The stator shell is the body of a 200 kVA alternator. It holds the wound core true to the rotor, with an air gap of 2 mm, and joins the castings at both ends. Distances run from its drive-end face.

- Core: 500.08 mm across, 380 long, front face at 120. It enters from the rear. Two 10 mm pins stop it turning, one on each side at 310.
- End castings: spigots 500.9 across and 6 long; the rear casting's face lies at 620.
- Flange rings: 18 thick, bored 509.5, flush with both end faces.
- Air baffle: 498.5 across, 3 thick, rear face at 12.
- Saddles below and terminal box above, both cut to a 512 circle.
- Winding leads: they rise on top at 540, through a grommet with a 78 mm lip.
- Torque: 1,178 N m.
- Outdoor set, in air up to 40 °C.
- 300 a year.

The core must stay central in a 2 mm gap, yet rings, saddles and box all have to be welded to this shell, and welding pulls it out of round. So I roll it from 8 mm S235 plate, weld the seam along the underside, and finish its bore only after the last weld.

The core's seat is 500 mm, a shrink fit of 0.08. If the core didn't yield, the shell would see 0.08 / 500 x 210,000 = 34 MPa. In front of the seat the bore stays at 496, which leaves a 2 mm shoulder to stop the core at 120. Behind it the bore opens to 501, so the core enters freely as far as its seat. The same 501 takes the spigots.

Rolled plate isn't round enough to locate rings, so their seats are turned to 509 outside. That leaves 4 mm of wall at the registers. Two 10 mm holes take the pins. The lead hole is 86, which clears the grommet's lip by 4 mm all round.

The model, in CadQuery:

```python
"""Stator shell. As finished. The frame is welded and stress-relieved first; then the core's seat, the registers and the rings' faces are turned in one setting."""

import math
import cadquery as cq

TANK_T = 3
HEAVY_T = 6
CORE_U = 300
CORE_L = 380
STATOR_D = 500
CORE_PIN_D = 10
SHELL_U = 180
SHELL_L = 620
SHELL_T = 8
REGISTER_D = 501
SPIGOT_L = 6
RING_T = 18
SHELL_R = STATOR_D / 2 + HEAVY_T
RING_SEAT_D = 509
AIR_BAFFLE_SEAT_D = 499
AIR_BAFFLE_U = 189
ALT_FOOT_U = CORE_U + CORE_L / 2
LEAD_IN = (3, 0.8)
LEAD_HOLE_U = 720
SHELL_HOLE_D = 86


def rolled_hole(x, d, inner_r, outer_r):
    """A hole along z in a shell about x. It is cut before rolling, so its edge stands square to the sheet."""
    spread = math.tan(math.asin(d / 2 / inner_r))
    start, end = inner_r - 18, outer_r + 1
    return (
        cq.Workplane(cq.Plane(origin=(x, 0, start), xDir=(0, 1, 0), normal=(0, 0, 1)))
        .ellipse(start * spread, d / 2)
        .workplane(offset=end - start)
        .ellipse(end * spread, d / 2)
        .loft()
    )


CORE_END = CORE_U + CORE_L


def shell_bores():
    """The register at the drive end; and the core's seat, from its shoulder to the register at the rear. Points are (x, radius)."""
    register, seat = REGISTER_D / 2, STATOR_D / 2
    return ([(0, register), (SPIGOT_L + 2, register)],
            [(CORE_U - SHELL_U, seat), (CORE_END - SHELL_U, seat), (CORE_END - SHELL_U + LEAD_IN[0], register), (SHELL_L, register)])


drive_end, rear = shell_bores()
baffle_end = AIR_BAFFLE_U + TANK_T - SHELL_U
inside = [
    *drive_end,
    (drive_end[-1][0], AIR_BAFFLE_SEAT_D / 2),
    (baffle_end, AIR_BAFFLE_SEAT_D / 2),
    (baffle_end, SHELL_R - SHELL_T),
    (rear[0][0], SHELL_R - SHELL_T),
    *rear,
]
outside = [
    (SHELL_L, RING_SEAT_D / 2),
    (SHELL_L - RING_T, RING_SEAT_D / 2),
    (SHELL_L - RING_T, SHELL_R),
    (RING_T, SHELL_R),
    (RING_T, RING_SEAT_D / 2),
    (0, RING_SEAT_D / 2),
]

core_pin_holes = (
    cq.Workplane("XZ")
    .center(ALT_FOOT_U - SHELL_U, 0)
    .circle(CORE_PIN_D / 2)
    .extrude(SHELL_R + 1, both=True)
)

result = (
    cq.Workplane("XY")
    .polyline(inside + outside)
    .close()
    .revolve(360, (0, 0, 0), (1, 0, 0))
    .cut(rolled_hole(LEAD_HOLE_U - SHELL_U, SHELL_HOLE_D, SHELL_R - SHELL_T, SHELL_R))
    .cut(core_pin_holes)
)
```
